Where the two sliding leaves of a shuttle's door meet, one of them carries a soft seal along its whole leading edge; 20 are needed a year. Shut, the leaves' steel edges are 6 mm apart. From the skin's surface inward, a leaf's edge shows 4 mm of skin, 4 mm of adhesive and then steel; at the window (1,165 to 1,737) adhesive replaces the skin. Adhesive and steel run only from 260 to 1,840; above and below, the edge is skin alone. From 1,120 to 1,782 the edge of a 5 mm pane stands 4 mm in front of the skin's line. The seal runs from 241 to 1,921 mm above the road and follows the body's curve: its half width there is 774 up to a height of 845, 748 at 1,200, 698 at 1,500, 623 at 1,780 and 563 at 1,930. Between 272 and 1,916 the surface is recessed by 16, with two bands 7 deeper at 398 to 524 and 752 to 878. The seal may push each leaf back with 50 N at most, must keep rain out and must be kind to fingers.

The force limit calls for a small section of very soft foam. An 8 mm square in a 6 mm gap is squeezed by a quarter. Over some 1,700 mm of length that is 13,600 mm², which at no more than 3 kPa gives 41 N against each leaf.

The strip starts 2 mm behind the skin's surface, or its line across the window, and ends 10 mm behind it. So it stays back from passing hands. It does not shield a finger caught between the closing leaves, for the skin's outer 2 mm and the glass stand bare in front of it. There only the door drive protects, which reverses and is held to 150 N up to the last 4 mm of the gap.

The seal is glued to what it covers of the edge: skin, adhesive and steel. Above 1,840 and below 260 that is only 2 mm of skin, a quarter of its width, and the other leaf offers no more to press on. This is too little to hold soft foam and keep rain out. The designer of the leaves' adhesive is therefore asked to carry it on behind the skin to 1,921 and 241 on both leaves, 10 mm wide, 6 mm deep and flush with the edge. The seal is drawn to suit: 2 mm of its width then lie on skin and 6 mm on adhesive. It is glued on only when this adhesive is in place and has cured.

The edge it follows bends in, out and in again at the recess and the bands. A straight strip would pucker there. The seal is therefore cut by laser to its finished curve from an 8 mm sheet, in one piece without joints, and lies on the edge unstrained. At 20 a year an extrusion die would not pay.

The model, in build123d:

```python
"""Leaf seal, lying flat: x is the distance from the vehicle's middle, y the height above the road, z the thickness."""

import math
from functools import cache
from build123d import *

WATERLINES = [
    (0, 1700, 555, 1605, 140, 594, 682, 762, 780),
    (660, 1700, 555, 1605, 140, 594, 682, 762, 780),
    (845, 1700, 555, 1605, 140, 594, 682, 762, 780),
    (925, 1682, 490, 1600, 110, 565, 678, 760, 778),
    (1020, 1643, 412, 1586, 75, 522, 670, 754, 772),
    (1200, 1570, 402, 1518, 70, 520, 656, 736, 754),
    (1500, 1438, 388, 1390, 70, 500, 616, 686, 704),
    (1780, 1290, 368, 1248, 70, 464, 556, 612, 628),
    (1930, 1200, 350, 1162, 70, 430, 508, 554, 568),
    (2020, 1105, 308, 1072, 70, 380, 445, 485, 496),
    (2070, 900, 225, 872, 62, 278, 326, 355, 364),
    (2094, 520, 115, 504, 36, 143, 168, 183, 188),
    (2100, 130, 28, 126, 9, 35, 41, 45, 46),
]
SKIN = 4
SKIRT_Z = 120
EAVE_Z = 1930
DOOR_Z = 235
DOOR_GAP = 6
SIDE_RECESS = [(-735, 272, 70), (-955, 880, 400), (-890, 1400, 900), (-665, 1916, 60)]
SIDE_DEPTH, BAND_DEPTH = 16, 7
OGEE_ANGLE = 9  # at which a recess leaves the surface
BANDS = [[(-755, 752, 34), (-835, 878, 34)], [(-645, 398, 34), (-700, 524, 34)]]
WINDOW_BAND = [(-818, 1120, 50), (-765, 1440, 900), (-607, 1782, 24)]
RAIL = (50, 100, 4, 1)  # box sections: wide, high, wall, corner
RAIL_TOP = SKIRT_Z + RAIL[1]
FLOOR = 20
FLOOR_Z = RAIL_TOP + FLOOR
SEAL = 9
LEAF_SEAL = 8  # square, squeezed by a quarter
Z = Vector(0, 0, 1)


def outline(corners):
    """A face through corners (a, b) or (a, b, radius)."""
    with BuildSketch() as sketch:
        with BuildLine():
            Polyline([c[:2] for c in corners], close=True)
        make_face()
        for a, b, radius in (c for c in corners if len(c) > 2):
            fillet(sketch.vertices().sort_by_distance((a, b, 0))[0], radius)
    face = sketch.face()
    return face if face.normal_at().Z > 0 else -face


def rod(d, start, end):
    run = Vector(end) - Vector(start)
    return Solid.make_cylinder(d / 2, run.length, Plane(start, z_dir=run))


PITCH = {3: 0.5, 4: 0.7, 5: 0.8, 6: 1, 8: 1.25, 10: 1.5, 12: 1.75, 14: 2}


def drilled(bores):
    """What the bores take away."""
    cuts = [rod(b.d, b.mouth, b.mouth + b.along * b.depth) for b in bores]
    return cuts + [rod(b.d - PITCH[b.d], b.mouth, b.mouth + b.along * (b.depth + 2 * PITCH[b.d])) for b in bores if b.kind == "blind"]


def oblong(x0, x1, y0, y1, radius=0):
    return outline([(x, y, radius)[:3 if radius else 2] for x, y in ((x0, y0), (x1, y0), (x1, y1), (x0, y1))])


def curved(*runs):
    """A face whose edge is, in turn, a chain of arcs through an odd number of points and a chain of straight lines."""
    with BuildSketch() as sketch:
        with BuildLine():
            for k, points in enumerate(runs):
                if k % 2:
                    Polyline(runs[k - 1][-1], *points, runs[(k + 1) % len(runs)][0])
                    continue
                for a, b, c in zip(points[::2], points[1::2], points[2::2]):
                    flat = abs((Vector(b) - Vector(a)).cross((Vector(c) - Vector(a)).normalized()).Z) < 0.1
                    Line(a, c) if flat else ThreePointArc(a, b, c)
        make_face()
    face = sketch.face()
    return face if face.normal_at().Z > 0 else -face


@cache
def waterline(z):
    """Control points all round the body at height z, from the middle of the nose by way of the door."""
    last = len(WATERLINES) - 2
    k = min(max(sum(row[0] <= z for row in WATERLINES) - 1, 0), last)
    low, high = WATERLINES[k], WATERLINES[k + 1]
    rise = high[0] - low[0]
    t = (z - low[0]) / rise

    def slope(row, column):
        p, q = ((WATERLINES[i + 1][column] - WATERLINES[i][column]) / (WATERLINES[i + 1][0] - WATERLINES[i][0]) for i in (max(row - 1, 0), min(row, last)))
        return rise * 2 * p * q / (p + q) if p * q > 0 else 0

    nose, x, y, blend, *widths = ((1 - t) ** 2 * ((1 + 2 * t) * low[c] + t * slope(k, c)) + t * t * ((3 - 2 * t) * high[c] + (t - 1) * slope(k + 1, c)) for c in range(1, 9))
    front = [(a, nose - (nose - y) * (a / x) ** 2) for a in (0, 0.42 * x, x - blend, x)]
    quarter = [*front, (x + (widths[0] - x) * 4 * blend / y, y - blend), *((w, y * (3 - i) / 4) for i, w in enumerate(widths))]
    half = [(a, -b) for a, b in quarter] + quarter[-2:0:-1]
    return half + [(-a, -b) for a, b in half]


def hull(u, z):
    """A point of the body's surface. u runs round it: 0 at the nose, 8 at the door, 32 at the nose again."""
    k, t = math.floor(u), u % 1
    weights = ((1 - t) ** 3, 3 * t ** 3 - 6 * t * t + 4, -3 * t ** 3 + 3 * t * t + 3 * t + 1, t ** 3)
    return Vector(*(sum(w * waterline(z)[(k + i - 1) % 32][c] for i, w in enumerate(weights)) / 6 for c in (0, 1)), z)


def outward(u, z):
    return (hull(u + 0.01, z) - hull(u - 0.01, z)).cross(hull(u, z + 0.2) - hull(u, z - 0.2)).normalized()


def under(u, z, depth):
    return hull(u, z) - outward(u, z) * depth


def station(a, z, on_nose=False, depth=0):
    """The u at which the side reaches y = a, or the nose x = a."""
    low, high = (-3.5, 3.5) if on_nose else (1, 15)
    for _ in range(24):
        u = (low + high) / 2
        point = under(u, z, depth) if depth else hull(u, z)
        low, high = (u, high) if (point.X if on_nose else point.Y) < a else (low, u)
    return u


RELIEF_ZS = (WINDOW_BAND[0][1] - 2, WINDOW_BAND[-1][1] + 2)


def side_x(y, z, depth):
    """The point on the side of the body at -|y| and z, so deep under its surface."""
    return under(station(-abs(y), z, depth=depth), z, depth)


BONDED_ZS = range(920, 1841, 92)


def skin_edge(y, depth, heights=BONDED_ZS):
    """The section of the body at y, so deep under its surface."""
    return [(p.X, p.Z) for p in (side_x(y, z, depth) for z in heights)]


RECESS_ZS = (SIDE_RECESS[0][1], SIDE_RECESS[-1][1])
LOWER_ZS = [*(RECESS_ZS[0] + 11.5 * k for k in range(5)), *sorted(z for (_, low, _), (_, high, _) in BANDS for k in range(4) for z in (low + 8 * k, high - 8 * k)), 895]
UPPER_ZS = [*(RECESS_ZS[1] - 10.5 * k for k in range(4, -1, -1)), EAVE_Z + 15]


def relief_edge(y, depth, heights):
    """The section of the side at y, through its recess and bands, so deep under its surface."""
    def ogee(run, full, width):
        t, lead = min(max(run / width, 0), 1), width * math.tan(math.radians(OGEE_ANGLE))
        return lead * t + (full - lead) * (t - math.sin(math.tau * t) / math.tau)

    def sunk(z):
        return min(ogee(z - RECESS_ZS[0], SIDE_DEPTH, 46), ogee(RECESS_ZS[1] - z, SIDE_DEPTH, 42)) + sum(ogee(min(z - low[1], high[1] - z), BAND_DEPTH, 24) for low, high in BANDS)

    return [skin_edge(y, sunk(z) + depth, [z])[0] for z in heights]


def seal_strip(y, outer, inner, glazed, steps):
    """A strip from sill to head between two depths. Between the heights glazed, its outer and inner edge stand further out by steps."""
    def side(depth, step):
        spans = ((BONDED_ZS[0], glazed[0], 0), (glazed[0] + 2, glazed[1] - 2, step), (glazed[1], UPPER_ZS[0] - 14, 0))
        return [relief_edge(y, depth, [FLOOR_Z, *LOWER_ZS]), *(relief_edge(y, depth - out, [low + (high - low) * k / 4 for k in range(5)]) for low, high, out in spans), relief_edge(y, depth, UPPER_ZS)]

    up, down = side(outer, steps[0]), [run[::-1] for run in reversed(side(inner, steps[1]))]
    with BuildSketch() as strip:
        add(curved(up[1], [], up[2], [], up[3], up[4] + down[0], down[1], [], down[2], [], down[3], down[4] + up[0]))
        add(oblong(0, 800, DOOR_Z + DOOR_GAP, EAVE_Z - SEAL), mode=Mode.INTERSECT)
    return strip.face()


def leaf_seal_blank():
    return seal_strip(0, SKIN / 2, SKIN / 2 + LEAF_SEAL, RELIEF_ZS, (0, 0))


face = leaf_seal_blank()
thickness = LEAF_SEAL
bores = ()

with BuildPart() as part:
    extrude(face, thickness, dir=Z)
    if bores:
        add(drilled(bores), mode=Mode.SUBTRACT)

result = part.part
```
